Design the inboard plate of the right-hand track frame of a 1,770 kg machine. Measure x forward from the drive axis, z up from the ground.

- Travel drive, axis at z 208: 183.6 mm spigot, eight M12 screws on 210 mm, the first at 22.5°; 1,900 N·m peak. Its sprocket drives the track at a radius of 172 mm and also takes the track's preload: 8 kN, and up to 29 kN with a stone in the track.
- Rollers, held by M12 end screws: x 290, 540 and 790 at z 146; one at x 212, z 374.
- Two 80 mm square beams carry the frame, at x 190 and 600, z 225. Each has a 30 mm locating spigot.
- Cross plates weld on at x 183, 415, 665 and 887, the last 12 mm thick.
- A cylinder's clevis welds on at x 400, z 225; it pulls 17.5 kN and pushes 25 kN.
- A hose passes at x 470, z 300.

The plate lies inside the track's loop, and the idlers sweep back to x 899. All 17.4 kN may stand on this track, in mud and stones. We need 60 a year.

Everything on this side of the frame hangs on one plate, so I make it a single 20 mm piece of S355, laser-cut, with no folds. The thickness gives the drive's M12 screws a full-depth thread without nuts. At 1,900 N·m each of the eight carries 1,900 / 0.105 / 8 = 2.3 kN from the torque. The track's pull, 1,900 / 0.172 = 11 kN, and its 8 kN preload add up to 19 / 8 = 2.4 kN, so the worst screw carries 4.7 kN. With a stone in the track the share is (11 + 29) / 8 = 5 kN, and the worst screw carries 7.3 kN. The spigot is clear of its bore, so friction must hold this: a class 8.8 M12 clamps with about 40 kN, which gives only 6 kN at a friction of 0.15 on bare steel. The screws must therefore be class 10.9, which clamp with about 58 kN and give 8.7 kN.

The drive's bore is 184 mm, 0.2 mm clear of the spigot all round, in a 248 mm round end that leaves 13 mm outside the threads. Roller holes are 13.5 mm. The beams' holes are 30.2 mm, so the spigots set their places before welding. A laser does not reliably hold such gaps through 20 mm, so it cuts the drive's bore and the beams' holes 2 mm small, and they are then bored to 184 and 30.2 mm, +0.1 / 0. The hose gets a 30 mm hole.

The top edge rises into an ear for the upper roller and then falls toward the front, inside the track. The front edge stops at x 896: 3 mm beyond the last cross plate for its weld, and 3 mm short of the idlers.

Threads are tapped after cutting, and masked when the welded frame is powder coated. The drive's seat, the inboard face round its bore, is masked too: a coat there would creep under the flange and slacken the screws.

The part in CadQuery (millimetres):

```python
"""Inner plate."""

import cadquery as cq

RIGHT, LEFT = SIDES = (-1, 1)
CLEAR = {3: 3.4, 4: 4.5, 5: 5.5, 6: 6.6, 8: 9, 10: 11, 12: 13.5, 14: 15.5, 16: 17.5}
LUG_H = 30
CARCASS = 26
BED = LUG_H + CARCASS  # the track's inner face above the floor
SPROCKET_R = 152
ROLLER_R = 90
SPROCKET = (0, BED + SPROCKET_R)
TOP_ROLLER = (212, 374)
ROLLERS = [(290 + 250 * k, BED + ROLLER_R) for k in range(3)] + [TOP_ROLLER]
INNER_T = 20
DRIVE_PCD = 210
BEAM_Z = 225
PLUG_GAP = 0.1
SPIGOT_D = 30
BEAM_XS = {RIGHT: (190, 600), LEFT: (299, 709)}

s = RIGHT

# x, z and corner radius
corners = [
    (20, 92, 0),
    (896, 92, 30),
    (896, 262, 20),
    (300, 372, 60),
    (222, 425, 30),
    (150, 345, 80),
    (0, 328, 0),
]

plate = (
    cq.Workplane("XZ")
    .polyline([(x, z) for x, z, _ in corners])
    .close()
    .extrude(INNER_T / 2, both=True)
)
for x, z, r in corners:
    if r:
        plate = plate.edges(cq.selectors.NearestToPointSelector((x, 0, z))).fillet(r)

plate = plate.union(
    cq.Workplane("XZ").center(*SPROCKET).circle(248 / 2).extrude(INNER_T / 2, both=True)
)

plate = (
    plate.copyWorkplane(cq.Workplane("XZ", origin=(0, -INNER_T / 2, 0)))
    .pushPoints(ROLLERS)
    .hole(CLEAR[12])
    .pushPoints([(470, 300)])  # the tensioner's hose
    .hole(30)
    .pushPoints([(x, BEAM_Z) for x in BEAM_XS[s]])
    .hole(SPIGOT_D + 2 * PLUG_GAP)
    .center(*SPROCKET)
    .hole(184)
    .polarArray(DRIVE_PCD / 2, 22.5, 360, 8)
    .hole(12)
)

result = plate
```
